Two links pull and push a robot's heel to tilt its foot. This piece ties both to the heel block.

The block is 16 wide, with a reamed bore of 7.98 right through; its middle is the datum. On each side a ball joint sits with its centre 27 out. Its inner ring has a bore of 5, is 9 wide and has faces 7 across; an M5 screw from outside holds it.

Each joint loads its end across the axis, in both directions: up to 1.5 kN at the drives' peak, and about a third of that in steady walking. The piece must not creep sideways or turn in the block, and must be fitted to the same depth every time without measuring. Dry indoor use, some dust. 2,000 a year.

Each end is a cantilever. From the block's face to the ball's centre is 27 − 8 = 19 mm, so 1,500 × 19 = 28,500 N mm bends a solid 8 mm round: 565 MPa. Mild steel would yield. 42CrMo4, hardened and tempered to 34 HRC, yields only at about 900 MPa and can still take a thread. Walking brings about 190 MPa, to and fro; the life at the press fit is to be tested.

It is turned, and tapped M5 from both ends before hardening. The tapped holes stop almost 4 short of the block's faces, where the bending is greatest. Then it is ground to 8.01 for a press fit of 0.03 in the bore.

A collar, 10.5 across and 2.5 wide, stops on the block's face. That sets the depth, and no gauge is needed. The ends lie 22.5 from the middle, which is where the balls' inner faces come, so the total length is 45.

The part in build123d (millimetres):

```python
"""Heel shaft."""

from build123d import *

PITCH = {2: 0.4, 2.5: 0.45, 3: 0.5, 4: 0.7, 5: 0.8}
LEAD = 0.4
CALF_Y = 17.5
CRANK_T = 5
BALL_L = 9
LINK_Y = CALF_Y + CRANK_T + BALL_L / 2
PIVOT = 8
HEEL_W = 16
HEEL_COLLAR = (10.5, 2.5)
CUT = Mode.SUBTRACT
X = (1, 0, 0)
Y = (0, 1, 0)


def along(at, way, x_dir=None):
    """The plane at a point whose normal is way."""
    return Plane(at, x_dir=x_dir or (Y if abs(way[0]) > 0.9 else X), z_dir=way)


def turned(profile, plane=Plane.XY):
    """The solid of a closed (radius, height) profile about the plane's normal."""
    rim = Wire.make_polygon([(r, 0, z) for r, z in profile])
    return Solid.revolve(Face(rim), 360, Axis.Z).moved(plane.location)


def tapped(m, depth):
    """A blind thread, with the core drill's run-on."""
    core, deep = round((m - PITCH[m]) / 2, 3), depth + 3 * PITCH[m]
    return turned([(0, 0), (m / 2, 0), (m / 2, -depth), (core, -depth), (core, -deep), (0, -deep - 0.6 * core)])


def drill(tool, plane, points):
    """Cuts the tool from the piece in hand at these points of a plane, whose normal points out of the metal."""
    add([tool.moved(plane.location * Pos(*p)) for p in points], mode=CUT)


def level(z, way=1):
    return along((0, 0, z), (0, 0, way))


def heel_shaft_profile(stock=0.0):
    r, end = PIVOT / 2 + 0.005 + stock, LINK_Y - BALL_L / 2
    collar, stop, over = HEEL_COLLAR[0] / 2, HEEL_W / 2, HEEL_W / 2 + HEEL_COLLAR[1]  # it is pressed in up to its collar
    return [(0, end), (r - LEAD, end), (r, end - LEAD), (r, over), (collar, over), (collar, stop), (r, stop), (r, LEAD - end), (r - LEAD, -end), (0, -end)]


with BuildPart() as shaft:
    add(turned(heel_shaft_profile()))
    for way in (1, -1):
        drill(tapped(5, 7), level(way * (LINK_Y - BALL_L / 2), way), [(0, 0)])

result = shaft.part
```
